Turning this screw swings one jaw of a laboratory clamp inward; a spring keeps the jaw against its tip.

- It runs in an M6 × 1 thread about 10 mm long in a zinc boss.
- The tip must reach 18.5 mm below the boss's outer face, with the knob still clear of the boss.
- It slides on the jaw's flat metal back, which leans up to 26° one way and 7° the other from square to the screw.
- Hand torque of 0.8 N m gives a thrust of 1,270 N.
- A plastic knob, 13.5 mm across at its hub, is moulded over the head. It must not turn or pull off, and melt must not reach the thread.
- Wiped with water and ethanol.
- 40,000 are needed each year.

The leaning jaw decides the tip. A flat end would dig in with its edge, so the tip is a dome of 5 mm radius and 4.6 mm across. At 26° the contact lies 5 × sin 26° = 2.2 mm off the axis, still on the dome's 2.3 mm.

The screw is 20 mm long under the knob, which leaves 1.5 mm between hub and boss at full reach. The thrust puts 1,270 / 17.9 = 71 MPa on the thread's core. At 26° the jaw also pushes the tip sideways with 1,270 × tan 26° = 620 N. That force passes through the dome's centre, 18.5 − 10 − 5 = 3.5 mm below the boss's thread, and bends the core with 620 × 3.5 / 10.7 = 203 MPa. Together that is 274 MPa. C10C left hard from drawing and heading yields at about 350 MPa, so it is enough, but it must not be annealed afterwards. It is cold headed and thread rolled, which suits 40,000 a year, and zinc plated.

For the knob there is a hexagon 10 mm across flats and 4 mm high, whose flats carry the torque. It sits on a round shoulder 8 mm across and 3.5 mm high, and plastic flowing in beneath the hexagon stops it pulling off. The shoulder's wider face seats on the mould and shuts the melt off from the thread.

The part in FreeCAD (millimetres):

```python
"""Jaw screw."""

import math

import FreeCAD as App
import Part
from FreeCAD import Vector

THREAD = 6
HEAD_AF, HEAD_HEIGHT, HEAD_SEAT = 10, 4, 3.5
SHOULDER_D = 8
JAW_SCREW_LENGTH = 20
TIP_R, TIP_D = 5, 4.6  # the dome slides on the jaw
length = JAW_SCREW_LENGTH
domed = True

r, tip, shoulder = THREAD / 2, TIP_D / 2, SHOULDER_D / 2
middle = Vector(0, 0, -length)
if domed:
    half = math.asin(tip / TIP_R) / 2
    on_dome = Vector(TIP_R * math.sin(half), 0, TIP_R - TIP_R * math.cos(half) - length)
    end = Vector(tip, 0, TIP_R - (TIP_R**2 - tip**2) ** 0.5 - length)
    point = Part.Arc(middle, on_dome, end)
else:
    end = Vector(tip, 0, -length)
    point = Part.LineSegment(middle, end)
outline = Part.makePolygon([
    end,
    Vector(r, 0, end.z + r - tip),
    Vector(r, 0, 0),
    Vector(shoulder, 0, 0),
    Vector(shoulder, 0, HEAD_SEAT),
    Vector(0, 0, HEAD_SEAT),
    middle,
])
profile = Part.Face(Part.Wire([point.toShape()] + outline.Edges))
screw = profile.revolve(Vector(0, 0, 0), Vector(0, 0, 1), 360)

corner_r = HEAD_AF / 2 / math.cos(math.pi / 6)
corners = [
    Vector(corner_r * math.cos(i * math.pi / 3), corner_r * math.sin(i * math.pi / 3), HEAD_SEAT)
    for i in range(6)
]
head = Part.Face(Part.makePolygon(corners + corners[:1])).extrude(Vector(0, 0, HEAD_HEIGHT))

result = screw.fuse(head).removeSplitter()
Part.show(result)
```
